Please design the pin that joins a hydraulic cylinder to the two rockers that tilt a robot's tool.

The rockers are 20 mm plates, 124 mm apart inside, with 30 mm reamed holes. Between them sits the cylinder's eye, 110 mm wide, with a 30 mm bore; it has its own grease supply and seals. The eye swings on the pin, but the pin must not turn in the rockers. A stop block 6 mm thick can be welded to one rocker's outer face, with its edge 16.3 mm from the pin's axis. On the other rocker our standard retaining cap fits, 42 mm in diameter with an M10 screw.

The cylinder pushes with 56 kN. The joint is exposed to wet grit and has to come apart on site. Yearly need: 150.

Bending rules here. The rockers support the pin 144 mm apart and the eye loads 110 mm of it, so the moment is 56,000 / 4 × (144 − 55) = 1.25 kN m. On a 30 mm shank that is about 470 MPa. Structural steel would yield, hence 42CrMo4, quenched and tempered: at this size it yields at 650 MPa or more, but soft-annealed at only about 420.

The pin is turned with a 42 mm head, 6 mm thick. One side of the head is milled flat, 16 mm from the axis; it lies against the stop block with 0.3 mm of play and keeps the pin from turning. The shank is 164.5 mm long, half a millimetre more than the rockers' outside width, so the cap never clamps them. An M10 thread 22 mm deep takes its screw.

The shank is induction-hardened and ground against wear, and nickel-plated against rust. Grinding leaves room for the nickel, so that the finished shank measures 29.96 to 29.98 mm (f7); the model's 29.95 mm shows the mean play in a 30 mm H8 hole.

In a plain corner between shank and head, a grinding wheel would leave a fillet that holds the head off the rocker; a fillet of 0.5 mm could take up all the play under the cap. So the wheel runs out into a relief groove in the shank beside the head, 2 mm wide and 0.3 mm deep; the pin hardly bends there.

The model, in OpenSCAD:

```openscad
// Tilt eye pin.

$fn = 96;
eps = 0.01;

M10 = 10;
PITCH = 1.5;
PIN_PLAY = 0.05;  // H8/f7, off the pin
SMALL_PIN = 30;
// head's height and overhang, end float under the cap, tapped depth
PIN_HEAD = 6;
PIN_RIM = 6;
PIN_FLOAT = 0.5;
PIN_THREAD = 22;
PIN_FLAT = 1;
PIN_RELIEF = [2, 0.3];  // a groove beside the head, where the grinding wheel runs out: width, depth
CAP_SCREW = M10;
ROCKER_T = 20;
ROCKER_IN = 124;
ROCKER_W = ROCKER_IN + 2 * ROCKER_T;
END_CHAMFER = 1;
HEAD_CHAMFER = 1.5;

// A blind thread, drilled three pitches deeper; it opens at z = 0 and runs up along z.
module tapped(d, depth) {
    core = (d - PITCH) / 2;
    bottom = depth + 3 * PITCH;
    rotate_extrude()
        polygon([
            [0, -eps], [d / 2, -eps], [d / 2, depth],
            [core, depth], [core, bottom], [0, bottom + 0.6 * core]
        ]);
}

// A turned section of [radius, z].
module pin_profile(d, grip) {
    shank = (d - PIN_PLAY) / 2;
    end = -grip - PIN_FLOAT;
    width = PIN_RELIEF[0];
    root = shank - PIN_RELIEF[1];
    rim = d / 2 + PIN_RIM;
    polygon([
        [0, end],
        [shank - END_CHAMFER, end], [shank, end + END_CHAMFER],
        [shank, -width], [root, -width], [root, 0],
        [rim, 0],
        [rim, PIN_HEAD - HEAD_CHAMFER], [rim - HEAD_CHAMFER, PIN_HEAD],
        [0, PIN_HEAD]
    ]);
}

module headed_pin(d, grip) {
    difference() {
        rotate_extrude() pin_profile(d, grip);
        translate([0, 0, -grip - PIN_FLOAT]) tapped(CAP_SCREW, PIN_THREAD);
        // flat on the head
        translate([d / 2 + PIN_FLAT, -d, -eps])
            cube([d / 2 - PIN_FLAT, 2 * d, PIN_HEAD + 2 * eps]);
    }
}

headed_pin(SMALL_PIN, ROCKER_W);
```
